Housing and cylinder of a two-jaw air gripper. Datum: piston axis at the cover's seat; x runs rearward, z up; mm.

- Two steel jaws, 17.94 thick (z), slide across at x 0–20.
- Cover: four M4 on a 28.5 square; 2.5 dowels at (y, z) = ±(9, 12.5).
- Shoes 6.9 × 10.4, above and below the axis, centres moving x 5.5–13; closures outside them have flanges 8.7 × 1, underside at z ±17.65.
- Bush 12 × 8 from x 21; snap-in rod seal 14 × 4.
- Piston: 22 bore, x 35–51.8. End plug: 22.92, with 20 × 1.5 O-ring and 23 × 1.2 circlip.
- Top: M5 ports; M4 through-screws 29.6 apart at x 37.2, M6 from below; switches 6.6 wide, M4 holes 16.8 apart.
- Rear: four M4 on a 30 square, 3 mm dowels 33 apart.
- 8 bar; exhaust throttled.
- Within 65 × 45 × 45, light.
- 1,500 a year.

One piece has to guide hard jaws, hold 8 bar and stay light, so I use 6061-T6, hard anodised. An extruded 40 mm square brings the two switch channels with it. It is sawn to 58 mm, milled from four sides and bored from the rear, and the cylinder is honed.

The jaw channel is 18 wide and 20 deep. The 7 mm shoe slots are open toward the cover, with a 9 mm T-groove for their closures, so jaws and closures slide in from the front.

The 22 bore leaves 1.3 mm to the mounting holes. The rod seal snaps in behind a 13 mm lip.

The plug's O-ring enters the 23 bore twice: at the rear face, and again after the circlip groove. Both edges have a 20° lead-in, 0.9 long, so neither shaves the ring. At 8 bar the plug puts 332 N on the groove's 0.55 mm flank, or 8 MPa.

Each port reaches its end of the cylinder through a 0.8 mm hole, which throttles the exhaust.

The part in CadQuery (millimetres):

```python
"""Body. Hardcoated extrusion; origin on the piston's axis in the cover's seat."""

import math
import cadquery as cq

M4 = (4, 0.7, 3.3)
M5 = (5, 0.8, 4.2)
M6 = (6, 1, 5)
M4_MOUTH = 4.4
TAP_LEAD, TAP_ROOM = 1.5, 1.5  # in pitches: a bottoming tap's lead, which a thread's depth includes, and the hole under its tip
POINT = 140  # drill point angle
LEAD = 0.3  # lead-in chamfer
PRESS = 0.02  # interference of a pressed pin
SEAL_LEAD_ANGLE = 30  # lead-in where the piston's seal or the rod seal passes
BODY_L = 58
BODY_W = 40  # square
BODY_CORNER = 0.4
SEAT_EDGE, REAR_EDGE = 0.3, 0.8  # chamfers: round the cover's seat, and on the two upright edges at the rear
RIB_W = 11.2
SWITCH_CHANNEL_W = 6.6
SWITCH_CHANNEL_DEPTH = 0.6
SWITCH_HOLES = [(22.5, side * 8.4) for side in (1, -1)]  # M4, for switch brackets
SWITCH_MOUTH = 4.8
SWITCH_THREAD, SWITCH_DRILL = 5.5, 7.5  # depths
LAND_HOLES = [(29.8, 16.5), (26.5, -16.5)]
LAND_HOLE_D, LAND_MOUTH = 2.5, 3
LAND_HOLE_DEPTH = 5
MOUNT_X, MOUNT_Y = 37.2, 14.8  # through holes for M4 cap screws, ISO 4762
MOUNT_HOLES = [(MOUNT_X, side * MOUNT_Y) for side in (1, -1)]
MOUNT_RECESS_W, MOUNT_RECESS_DEPTH = 8, 5
MOUNT_THREAD, MOUNT_MOUTH = 10, 6.4  # the same holes tapped M6 from below
REAR_PITCH, REAR_THREAD, REAR_DRILL = 30, 8, 10.5  # four M4 in the rear face
REAR_DOWEL_PITCH, REAR_DOWEL_D, REAR_DOWEL_DEPTH = 33, 3, 5  # H7 for ISO 8734 dowels
CLOSE_PORT_X, OPEN_PORT_X = MOUNT_X, 53
PORTS = [(CLOSE_PORT_X, 0), (OPEN_PORT_X, 0)]
PORT_FACE_D, PORT_FACE_DEPTH, PORT_MOUTH = 8, 0.2, 5.7
PORT_FULL_THREAD = 4.5  # under the sealing face, for a stud of 4
PORT_THREAD = PORT_FACE_DEPTH + PORT_FULL_THREAD + TAP_LEAD * M5[1]
PORT_DEPTH = PORT_THREAD + TAP_ROOM * M5[1]
PASSAGE_D = 0.8  # throttles the exhaust, so that the jaws don't slam
PASSAGES = [(36, 0), (51.4, 0)]  # straight down from the ports' floors to the two ends of the cylinder
CHANNEL_DEPTH, CHANNEL_W = 20, 18
SLOT_W, SLOT_END_X = 7, 15  # centre of the round end
TEE_W, TEE_H, TEE_Z = 9, 1.3, 17.5  # groove that keeps a slot plug
BORE = 22
STROKE = 7.5
ROD_HOLE = 8.5
BUSH_X = 21
BUSH_OD = 12
BUSH_L = 8
ROD_SEAL_OD = 14
ROD_SEAL_GROOVE = 5
LIP_D, LIP_T = 13, 1  # the rod seal snaps in behind this lip
PISTON_L = 9.3
ROD_SEAL_X = BUSH_X + BUSH_L
CHAMBER_X = ROD_SEAL_X + ROD_SEAL_GROOVE + LIP_T
PLUG_X = CHAMBER_X + PISTON_L + STROKE
PLUG_BORE, BORE_LEAD = 23, 0.4
PLUG_STEP_X = PLUG_X + 0.1  # stops the plug's chamfer; the air holds the plug on its circlip, clear of this step
CLIP_GROOVE_D = 24.1
CLIP_GROOVE_W = 1.3
CLIP_EDGE = 1.5
CLIP_GROOVE_X = BODY_L - CLIP_EDGE - CLIP_GROOVE_W
PLUG_LEAD_ANGLE, PLUG_LEAD_L = 20, 0.9  # ISO 3601-2 lead-in for the plug's seal, at the rear face and again past the circlip's groove
PLUG_LEAD_EDGE_R, PLUG_LEAD_BLEND_R = 0.1, 1  # at its mouth, and where it meets the bore
PLUG_MOUTH = PLUG_BORE + 2 * PLUG_LEAD_L * math.tan(math.radians(PLUG_LEAD_ANGLE))
COVER_PITCH = 28.5
COVER_THREAD, COVER_DRILL = 12.5, 15
DOWELS = [(side * 9, side * 12.5) for side in (1, -1)]  # y, z
DOWEL_D = 2.5
DOWEL_DEPTH = 9
DOWEL_HOLE = DOWEL_D - PRESS


def point_length(d):
    """Length of a drill's cone."""
    return d / 2 / math.tan(math.radians(POINT / 2))


def lead_length(radial):
    """Length of a seal's lead-in that widens a bore by so much a side."""
    return radial / math.tan(math.radians(SEAL_LEAD_ANGLE))


def holes(points, d, depth, mouth, thread=None, thread_depth=0, flat=False):
    """What countersunk holes take away, from the workplane's points down; a thread stands at its major diameter."""
    top = thread[0] if thread else d
    steps = [(d / 2, -thread_depth), (top / 2, -thread_depth)] if thread else []
    tip = depth + (0 if flat else point_length(d))
    cutter = (
        cq.Workplane("XZ")
        .polyline([(0, 0), (0, -tip), (d / 2, -depth), *steps, (top / 2, (top - mouth) / 2), (mouth / 2, 0)])
        .close()
        .revolve(360, (0, 0, 0), (0, 1, 0))
        .val()
    )
    return points.eachpoint(lambda loc: cutter.moved(loc), True)


def tongue(width, z=0):
    """Outline of a guide slot: square at the cover, round at its end."""
    return (
        cq.Workplane("XY", origin=(0, 0, z))
        .moveTo(0, width / 2)
        .lineTo(SLOT_END_X, width / 2)
        .threePointArc((SLOT_END_X + width / 2, 0), (SLOT_END_X, -width / 2))
        .lineTo(0, -width / 2)
        .close()
    )


half = BODY_W / 2
top = cq.Workplane("XY", origin=(0, 0, half))
floor = cq.Workplane("XY", origin=(0, 0, half - SWITCH_CHANNEL_DEPTH))
under = cq.Workplane(cq.Plane((0, 0, -half), (1, 0, 0), (0, 0, -1)))
seat = cq.Workplane(cq.Plane((0, 0, 0), (0, 1, 0), (-1, 0, 0)))
rear = cq.Workplane("YZ", origin=(BODY_L, 0, 0))

# Extruded section with two switch channels
body = cq.Workplane("YZ").rect(BODY_W, BODY_W).extrude(BODY_L).edges("|X").fillet(BODY_CORNER)
body = body.cut(
    cq.Workplane("YZ")
    .pushPoints([(side * (RIB_W + SWITCH_CHANNEL_W) / 2, half) for side in (1, -1)])
    .rect(SWITCH_CHANNEL_W, 2 * SWITCH_CHANNEL_DEPTH)
    .extrude(BODY_L)
)

# Chamfers at both ends
block = (
    cq.Workplane("YZ")
    .rect(BODY_W, BODY_W)
    .extrude(BODY_L)
    .faces("<X")
    .edges()
    .chamfer(SEAT_EDGE)
    .faces(">X")
    .edges("|Z")
    .chamfer(REAR_EDGE)
)
body = body.intersect(block)

# Jaw channel
wall = CHANNEL_W / 2
body = body.cut(
    cq.Workplane("YZ")
    .polyline([
        (half, wall + LEAD), (half - LEAD, wall), (LEAD - half, wall), (-half, wall + LEAD),
        (-half, -wall - LEAD), (LEAD - half, -wall), (half - LEAD, -wall), (half, -wall - LEAD),
    ])
    .close()
    .extrude(CHANNEL_DEPTH)
)
body = body.cut(
    cq.Workplane("XZ")
    .polyline([(0, wall + LEAD), (0, -wall - LEAD), (LEAD, -wall), (LEAD, wall)])
    .close()
    .extrude(half, both=True)
)

# Guide slots, with grooves for their plugs
body = body.cut(tongue(SLOT_W).extrude(half, both=True))
for z in (TEE_Z, -TEE_Z - TEE_H):
    body = body.cut(tongue(TEE_W, z).extrude(TEE_H))

# Rod guide, seal groove, cylinder, plug seat and circlip groove
groove_end, clip_end = ROD_SEAL_X + ROD_SEAL_GROOVE, BODY_L - CLIP_EDGE
bore = cq.Sketch().polygon([
    (CHANNEL_DEPTH, 0), (BODY_L + 1, 0), (BODY_L + 1, half), (BODY_L, half), (BODY_L, PLUG_MOUTH / 2), (BODY_L - PLUG_LEAD_L, PLUG_BORE / 2),
    (clip_end, PLUG_BORE / 2), (clip_end, CLIP_GROOVE_D / 2), (CLIP_GROOVE_X, CLIP_GROOVE_D / 2),
    (CLIP_GROOVE_X, PLUG_MOUTH / 2), (CLIP_GROOVE_X - PLUG_LEAD_L, PLUG_BORE / 2),
    (PLUG_STEP_X, PLUG_BORE / 2), (PLUG_STEP_X, BORE / 2 + BORE_LEAD), (PLUG_STEP_X - lead_length(BORE_LEAD), BORE / 2), (CHAMBER_X, BORE / 2),
    (CHAMBER_X, LIP_D / 2 + LEAD), (CHAMBER_X - lead_length(LEAD), LIP_D / 2), (groove_end, LIP_D / 2), (groove_end, ROD_SEAL_OD / 2),
    (ROD_SEAL_X, ROD_SEAL_OD / 2), (ROD_SEAL_X, BUSH_OD / 2 + LEAD), (ROD_SEAL_X - LEAD, BUSH_OD / 2), (BUSH_X, BUSH_OD / 2),
    (BUSH_X, ROD_HOLE / 2), (CHANNEL_DEPTH + LEAD, ROD_HOLE / 2), (CHANNEL_DEPTH, ROD_HOLE / 2 + LEAD), (CHANNEL_DEPTH, 0),
])
for x in (BODY_L, CLIP_GROOVE_X):  # the edges of both lead-ins for the plug's seal
    mouth_edge = cq.selectors.NearestToPointSelector((x, PLUG_MOUTH / 2, 0))
    bore_edge = cq.selectors.NearestToPointSelector((x - PLUG_LEAD_L, PLUG_BORE / 2, 0))
    bore = bore.reset().vertices(mouth_edge).fillet(PLUG_LEAD_EDGE_R)
    bore = bore.reset().vertices(bore_edge).fillet(PLUG_LEAD_BLEND_R)
body = body.cut(cq.Workplane("XY").placeSketch(bore.reset()).revolve(360, (0, 0, 0), (1, 0, 0)))

# Air ports and their passages
body = body.cut(top.pushPoints(PORTS).circle(PORT_FACE_D / 2).extrude(-PORT_FACE_DEPTH))
body = body.cut(holes(top.pushPoints(PORTS), M5[2], PORT_DEPTH, PORT_MOUTH + 2 * PORT_FACE_DEPTH, M5, PORT_THREAD, flat=True))
body = body.cut(top.pushPoints(PASSAGES).circle(PASSAGE_D / 2).extrude(-half))

# Mounting holes in recesses that are open to the sides
body = body.cut(
    top.pushPoints([(MOUNT_X, side * half) for side in (1, -1)])
    .slot2D(2 * (half - MOUNT_Y) + MOUNT_RECESS_W, MOUNT_RECESS_W, 90)
    .extrude(-MOUNT_RECESS_DEPTH)
)
body = body.cut(holes(under.pushPoints(MOUNT_HOLES), M6[2], BODY_W, MOUNT_MOUTH, M6, MOUNT_THREAD))
recess = cq.Workplane("XY", origin=(0, 0, half - MOUNT_RECESS_DEPTH))
body = body.cut(holes(recess.pushPoints(MOUNT_HOLES), M6[2], MOUNT_RECESS_DEPTH, M6[2] + 2 * LEAD))

# Holes for switch brackets
body = body.cut(holes(floor.pushPoints(SWITCH_HOLES), M4[2], SWITCH_DRILL, SWITCH_MOUTH, M4, SWITCH_THREAD))
body = body.cut(holes(top.pushPoints(LAND_HOLES), LAND_HOLE_D, LAND_HOLE_DEPTH, LAND_MOUTH))

# Holes for the cover's screws and dowels
body = body.cut(holes(seat.rarray(COVER_PITCH, COVER_PITCH, 2, 2), M4[2], COVER_DRILL, M4_MOUTH, M4, COVER_THREAD))
body = body.cut(holes(seat.pushPoints([(y, -z) for y, z in DOWELS]), DOWEL_HOLE, DOWEL_DEPTH, DOWEL_D + 2 * LEAD))

# Rear mounting face
body = body.cut(holes(rear.rarray(REAR_PITCH, REAR_PITCH, 2, 2), M4[2], REAR_DRILL, M4_MOUTH, M4, REAR_THREAD))
rear_dowels = rear.pushPoints([(side * REAR_DOWEL_PITCH / 2, 0) for side in (1, -1)])
body = body.cut(holes(rear_dowels, REAR_DOWEL_D, REAR_DOWEL_DEPTH, REAR_DOWEL_D + 2 * LEAD))

result = body
```
